In a watch escapement, this small bridge holds the upper bearing of the pallet lever's arbor: a jewel 1.0 mm across and 0.3 thick, its underside level with the bridge's seat on the main plate. Taking the arbor's axis as origin, x towards the balance and heights from that seat, two 0.6 mm pins rise from the plate at (1.30, ±0.625) to locate it and an M0.8 thread with a 1.3 mm screw head waits at (−1.30, −3.60). The same pins stop the lever, whose 0.3 mm shank swings 7.5° to either side between them. The balance's axis is at (3.10, 0); its 2.3 mm roller has to be lowered past the bridge at assembly, and its 8.6 mm wheel then turns at height 0.65. Forces are slight, but the jewel must stay in line with the one below; 200,000 are needed a year.

Position matters here, not strength, so a flat blank is enough: brass C260 strip 0.5 mm thick, blanked, reamed and nickel plated. It stays 0.15 mm under the balance wheel.

The jewel's hole is 0.99 mm for a press fit. The pin holes are 0.61 mm, which leaves 0.01 mm of play on each pin, and they stand either side of the lever's line.

A round bite of 1.3 mm radius about the balance's axis lets the roller down with 0.15 mm to spare. It leaves 0.30 mm of brass beside each pin hole, the thinnest place in the piece.

The long arm runs to the screw, 5.7 mm from the balance's axis. There the screw's head lies outside the balance wheel's 4.3 mm radius and may stand higher than the bridge.

The part in CadQuery (millimetres):

```python
"""Pallet bridge, built in its place in the movement: the origin is on the movement's centre, level with the bridge's seat, and the plane PALLET carries the brief's axes."""

from math import atan2, cos, degrees, hypot, radians, sin, tan
import cadquery as cq

O = (0, 0)


def polar(r, angle, start=O):
    return (start[0] + r * cos(radians(angle)), start[1] + r * sin(radians(angle)))


SMALL_BRIDGE_T = 0.5
TIGHT = 0.01
SHAKE = 0.01
OGIVE = (1.45, 1.3, 1.45)
LEAF = (1.1, 0.75, 1.6)
FOURTH_WHEEL, ESCAPE_PINION = (0.115, 70, OGIVE), (0.115, 7, LEAF)  # module, teeth, tooth form


def apart(a, b):
    return a[0] * (a[1] + b[1]) / 2


ESCAPE_AT = polar(apart(FOURTH_WHEEL, ESCAPE_PINION), 225)
JEWEL_D = 1.0
PIN = 0.6
LINE = -58
PALLET_REACH = 3.3
FORK_REACH = 3.1
BANKING = 7.5
PALLET_AT = polar(PALLET_REACH, LINE, ESCAPE_AT)
# Origin on the pallet staff, x towards the balance
PALLET = cq.Plane(origin=(*PALLET_AT, 0), xDir=(*polar(1, LINE), 0), normal=(0, 0, 1))
BALANCE_AT = (FORK_REACH, 0)
SHANK_W, BANK_X = 0.3, 1.3
BANK_Y = BANK_X * tan(radians(BANKING)) + (SHANK_W + PIN) / 2 / cos(radians(BANKING))
BANKING_PINS = [(BANK_X, y) for y in (BANK_Y, -BANK_Y)]
PALLET_SCREW = (-1.3, -3.6)
ROLLER_STEPS = [(1.04, 1.4, 1.6), (0.66, 1.6, 2.0), (2.3, 2.0, 2.2)]  # safety roller, neck, impulse table

arm = (
    cq.Workplane(PALLET)
    .moveTo(PALLET_SCREW[0] / 2, PALLET_SCREW[1] / 2)
    .slot2D(hypot(*PALLET_SCREW) + 2.0, 2.0, degrees(atan2(PALLET_SCREW[1], PALLET_SCREW[0])))
    .extrude(SMALL_BRIDGE_T)
)

bridge = (
    cq.Workplane(PALLET)
    .moveTo(0.9, 0)
    .rect(2.3, 2.7)
    .extrude(SMALL_BRIDGE_T)
    .edges("|Z")
    .fillet(0.6)
    .union(arm)
)

# lets the roller pass
bridge = (
    bridge.pushPoints([BALANCE_AT])
    .circle(ROLLER_STEPS[2][0] / 2 + 0.15)
    .cutBlind(SMALL_BRIDGE_T)
)

bridge = (
    bridge.pushPoints([O])
    .circle((JEWEL_D - TIGHT) / 2)
    .cutBlind(SMALL_BRIDGE_T)
    .pushPoints(BANKING_PINS)
    .circle((PIN + SHAKE) / 2)
    .cutBlind(SMALL_BRIDGE_T)
    .pushPoints([PALLET_SCREW])
    .circle(0.85 / 2)
    .cutBlind(SMALL_BRIDGE_T)
)

result = bridge
```
